- Carries the cable conduit and user connections on top of a robot's outer arm, so that the plastic cover can be slid up along the conduit while that stays connected.
- Datum: elbow axis at the arm's rim, x toward the tool.
- Stands on two Ø11 bosses with M4 threads: (−39, 0) and (126, 19), z = 0.
- The cover's recessed deck rests on it at z = 131.5, with M4 screws from above at x = 40, 56 and 72, y = ±30. The pair at x = 72 also holds a bracket with a valve and a vacuum ejector, 0.34 kg in all.
- Through the cover's opening, y = ±25 and x up to 74: conduit fitting M32 on the datum axis, 15-pole D-sub, two M12 and one M10 air unions, M12 lamp and M12 button.
- A clip under the conduit grips a Ø19 harness at z = 112; M5 screw.
- Motors below reach z = 99.
- The lift belt, 9 wide, runs round the front leg at z = 48; its nearer run passes at y = 32.
- Round the rear foot, the cover's wall has an inner radius of 45.9 about the datum axis.
- Must be earthed. Indoors; 1,200 a year.

The brief asks for a small table with many holes, 131.5 mm above its feet. I laser-cut it from 2 mm DC01 as one blank, bend it and zinc plate it.

- Two legs, 20 wide, run down from the ends to feet on the bosses. They stand outside the motors and leave the space beneath open for hanging loops of cable. The front leg stands inside the lift belt's loop, 3 mm clear of it.
- The rear foot's corners are rounded to R5 and clear the cover's wall by 1.1 mm. Square corners would stand only 0.3 mm from it, and the play in the screw holes of foot and cover adds up to 0.5 mm, so they could touch.
- The conduit's hole is Ø32.3; the holes for lamp, button and air unions have the same 0.3 play.
- Six clinch nuts take the cover's screws, because 2 mm of sheet is too thin for M4 threads and the underside is out of reach. They need 6.9 mm from their centres to any edge, or the edge bulges and they hold less. The panel therefore reaches to y = ±37, which gives them 7 mm; ±36 would leave 6. The D-sub's cut-out, centred at y = 17.3, is 7 mm from two of the nuts too; at 17.5 it would be 6.8.
- An ear on the rear leg holds a standoff for the harness clip. Pull on the harness goes into the leg and not into the plugs. The ear is 16 wide, because the standoff needs 8 mm to the edge; 14 would leave it 7.

With the cover off, the legs are limber along x: 12EI/L³ gives about 30 N/mm for both. The cover's screws brace the panel in use.

The panel gets its earth through its feet, from the arm's earthed frame. The bosses' tops must therefore be bare metal, with no paint under the feet.

The part in CadQuery (millimetres):

```python
"""Top panel. Here z = 0 is the arm's underside, 36 below the brief's datum."""

import cadquery as cq


def paired(*spots):
    return [(x, side * y) for x, y in spots for side in (-1, 1)]


CLEAR = {3: 3.4, 4: 4.5, 5: 5.5, 6: 6.6, 8: 9}
SHEET = 2
FRAME_H = 36
COVER_WALL = 2.5
RECESS_Z = 170
PANEL_SCREWS = paired((40, 30), (56, 30), (72, 30))  # the last pair holds the valve bracket too, clear of the ejector
PANEL_Z = RECESS_Z - COVER_WALL
PANEL = [(-26, 14), (-10, 30), (22, 30), (32, 37), (114, 37)]  # the long edges lie 7 from the clinch nuts
PANEL_LEGS = [(-39, 0), (126, 19)]  # the screw in each foot
PANEL_BACK = PANEL[0][0] - 2 * SHEET  # outer face of the rear leg
PANEL_LEG_W, PANEL_FOOT, CLINCH_NUT = 20, 5.5, (5.4, 7.9, 2)  # M4 nut: shank, body, height
PANEL_FOOT_R = 5  # corners of the rear foot, which keep clear of the cover's wall
PANEL_AIR = [((34, -15), 6), ((51, -15), 6), ((66, -16), 4)]
P_CLIP_SCREW = 17.5
ARM_CLIP_Z, ARM_CLIP_EAR, ARM_CLIP_POST = 148, 16, (7.1, 18)  # on a clinch standoff, in an ear of the panel's rear leg
PANEL_DSUB, LAMP_AT, BUTTON_AT = (48, 17.3), (44, 1.5), (62, 1.5)
FITTING_THREAD = 32
BULKHEAD = {6: (12, 14), 4: (10, 12)}  # by tube: thread, across flats
DSUB_CUTOUT = (28.8, 11.4)
DSUB_SCREWS = 33.3
DSUB_HOLE = 3.2
LAMP_THREAD = 12
HOLE_PLAY = 0.3  # round panel hardware in laser-cut holes


def rounds(spots, d, z):
    """Discs one sheet thick, standing on z."""
    return cq.Workplane("XY", origin=(0, 0, z)).pushPoints(spots).circle(d / 2).extrude(SHEET)


def bent_leg(edge, way, end, y0, y1):
    """Sheet from y0 to y1, bent down at the panel's edge and out to the foot's end, at an inner radius of one thickness."""
    inner, outer = edge + way * SHEET, edge + way * 2 * SHEET
    foot_bend = edge + way * 3 * SHEET
    upper, lower = PANEL_Z - 2 * SHEET, FRAME_H + 2 * SHEET
    return (
        cq.Workplane("XZ", origin=(0, y0, 0))
        .moveTo(edge - way, PANEL_Z)
        .lineTo(edge, PANEL_Z)
        .tangentArcPoint((outer, upper), relative=False)
        .lineTo(outer, lower)
        .tangentArcPoint((foot_bend, FRAME_H + SHEET), relative=False)
        .lineTo(end, FRAME_H + SHEET)
        .lineTo(end, FRAME_H)
        .lineTo(foot_bend, FRAME_H)
        .tangentArcPoint((inner, lower), relative=False)
        .lineTo(inner, upper)
        .tangentArcPoint((edge, PANEL_Z - SHEET), relative=False)
        .lineTo(edge - way, PANEL_Z - SHEET)
        .close()
        .extrude(y0 - y1)
    )


under = PANEL_Z - SHEET
panel = (
    cq.Workplane("XY", origin=(0, 0, under))
    .polyline([(x, -y) for x, y in PANEL] + PANEL[::-1])
    .close()
    .extrude(SHEET)
    .edges("|Z")
    .fillet(3)
    .cut(rounds([(0, 0)], FITTING_THREAD + HOLE_PLAY, under))
    .cut(rounds([LAMP_AT, BUTTON_AT], LAMP_THREAD + HOLE_PLAY, under))
)
for spot, tube in PANEL_AIR:
    panel = panel.cut(rounds([spot], BULKHEAD[tube][0] + HOLE_PLAY, under))

dsub = cq.Workplane("XY", origin=(*PANEL_DSUB, under))
panel = panel.cut(dsub.rect(*DSUB_CUTOUT).extrude(SHEET).edges("|Z").fillet(1.5))
panel = panel.cut(dsub.slot2D(DSUB_SCREWS + DSUB_HOLE, DSUB_HOLE).extrude(SHEET))

for (edge, _), (x, y), way in zip((PANEL[0], PANEL[-1]), PANEL_LEGS, (-1, 1)):
    panel = panel.union(
        bent_leg(edge, way, x + way * PANEL_FOOT, y - PANEL_LEG_W / 2, y + PANEL_LEG_W / 2)
    )
panel = panel.edges("|Z").edges("<X").fillet(PANEL_FOOT_R)

# the ear for the harness clip
ear = (
    cq.Workplane("YZ", origin=(PANEL_BACK, P_CLIP_SCREW, ARM_CLIP_Z))
    .circle(ARM_CLIP_EAR / 2)
    .extrude(SHEET)
    .moveTo(-P_CLIP_SCREW / 2, 0)
    .rect(P_CLIP_SCREW, ARM_CLIP_EAR)
    .extrude(SHEET)
    .moveTo(0, 0)
    .circle(ARM_CLIP_POST[0] / 2)
    .cutBlind(SHEET)
)
panel = panel.union(ear)
panel = panel.cut(rounds(PANEL_LEGS, CLEAR[4], FRAME_H))
panel = panel.cut(rounds(PANEL_SCREWS, CLINCH_NUT[0], under))

result = panel
```
